The shaft carries one arm of an indoor humanoid robot and turns it; 48 a year. Positions run along its axis from the outside of the shoulder cover, outward positive. Two 6001 bearings (12 × 28 × 8) lie at −14 to −6 and −49 to −41 mm, with a loose spacer between their inner rings. The drive coupling, bore 12 mm, covers −73 to −53 mm and takes a 4 × 4 × 10 key centred at −61. The arm's hub, bore 12 mm, covers 1.5 to 23 mm, with a 4 × 4 × 16 key centred at 12. An M3 clamp screw crosses the hub at 8 mm, 7 mm from the axis. A felt ring seals at −3 to 0 on a 15 mm diameter. The drive stalls at 5.5 N m, and a pull of 63 N along the shaft can act on the arm's tip, 350 mm from the axis.

Bending governs: 63 N × 0.35 m = 22 N m. I turn the shaft from C45, which yields at about 340 MPa, and blacken it.

A 15 mm collar from −6 to 1.5 mm does three jobs. The outer bearing's inner ring rests on it, the felt runs on it and the hub stops against it. A circlip behind the inner bearing closes the stack. The seats are 12.01 mm for a light press. Between them the shaft is relieved to 11.8, so the first bearing is pressed over the seats only; the ends are 11.97 for coupling and hub.

The clamp screw's inner edge lies 5.5 mm from the axis, inside the shaft's 6 mm radius. A groove 10.6 across lets it pass, and the screw then also keeps the arm from sliding off. This is the weakest section, and the keyway crosses it too: 22,000 / 115 = 191 MPa at most.

Both keyways are 2.5 deep and in line, so they are milled in one set-up.

The part in OpenSCAD (millimetres):

```openscad
// Shoulder shaft.

$fn = 96;

eps = 0.01;
BREAK = 0.5;
SHAFT_D = 12;
SEAT_TIGHT = 0.01;
SEAT_RELIEF = 0.2;
SLIP = 0.03;
CENTRE_HOLE = 4;
SHOULDER_BEARING = [12, 28, 8];  // 6001
SHOULDER_SEATS = [-14, -49];
SHAFT_KEY = 4;
SHAFT_KEY_LONG = 10;
SHAFT_KEY_AT = -61;
SHAFT_KEY_DEEP = 2.5;
HUB_KEY_LONG = 16;  // DIN 6885, in line with the coupling's key
HUB_KEY_AT = 12;
SHAFT_ENDS = [-68, 22];
SHAFT_COLLAR = 15;
COLLAR_END = 1.5;
PINCH_AT = 8;
PINCH_GROOVE = [10.6, 3.6];

SHOULDER_LIP_AT = SHOULDER_SEATS[0] + SHOULDER_BEARING[2];
SHAFT_GROOVE = [11.5, 1.1];

// An outline of (diameter, z) corners, to revolve about z.
module turned(outline) {
    polygon([for (p = outline) [p[0] / 2, p[1]]]);
}

// The half section of a circlip groove below z = top, in a shaft that is outside across.
module groove(size, top, outside) {
    translate([size[0] / 2, top - size[1]])
        square([(outside + 1 - size[0]) / 2, size[1]]);
}

// The corners of the undercut between two bearing seats of a shaft, from the bottom up.
function seat_relief(bearing, seats) =
    let (
        seat = bearing[0] + SEAT_TIGHT,
        low = min(seats) + bearing[2] + 1,
        high = max(seats) - 1
    )
    [
        [seat, low],
        [bearing[0] - SEAT_RELIEF, low + 1],
        [bearing[0] - SEAT_RELIEF, high - 1],
        [seat, high]
    ];

SHOULDER_SHAFT = concat(
    [
        // centre hole
        [0, SHAFT_ENDS[0] + CENTRE_HOLE / 2],
        [CENTRE_HOLE, SHAFT_ENDS[0]],
        [SHAFT_D - SLIP - 2 * BREAK, SHAFT_ENDS[0]],
        [SHAFT_D - SLIP, SHAFT_ENDS[0] + BREAK],
        [SHAFT_D - SLIP, SHOULDER_SEATS[1] - 1],
        [SHAFT_D + SEAT_TIGHT, SHOULDER_SEATS[1] - 0.2]
    ],
    seat_relief(SHOULDER_BEARING, SHOULDER_SEATS),
    [
        [SHAFT_D + SEAT_TIGHT, SHOULDER_LIP_AT],
        [SHAFT_COLLAR, SHOULDER_LIP_AT],
        [SHAFT_COLLAR, COLLAR_END],
        [SHAFT_D - SLIP, COLLAR_END],
        [SHAFT_D - SLIP, SHAFT_ENDS[1] - BREAK],
        [SHAFT_D - SLIP - 2 * BREAK, SHAFT_ENDS[1]],
        [0, SHAFT_ENDS[1]]
    ]
);

// A round-ended key seat along z, open towards +x.
module key_seat(at, long) {
    translate([SHAFT_D / 2 - SHAFT_KEY_DEEP, 0, at])
        rotate([0, 90, 0])
            linear_extrude(SHAFT_KEY)
                hull()
                    for (side = [-1, 1])
                        translate([side * (long - SHAFT_KEY) / 2, 0])
                            circle(d = SHAFT_KEY);
}

difference() {
    rotate_extrude()
        difference() {
            turned(SHOULDER_SHAFT);
            groove(SHAFT_GROOVE, SHOULDER_SEATS[1], SHAFT_D);
            groove(PINCH_GROOVE, PINCH_AT + PINCH_GROOVE[1] / 2, SHAFT_D);
        }
    key_seat(SHAFT_KEY_AT, SHAFT_KEY_LONG);
    key_seat(HUB_KEY_AT, HUB_KEY_LONG);
}
```
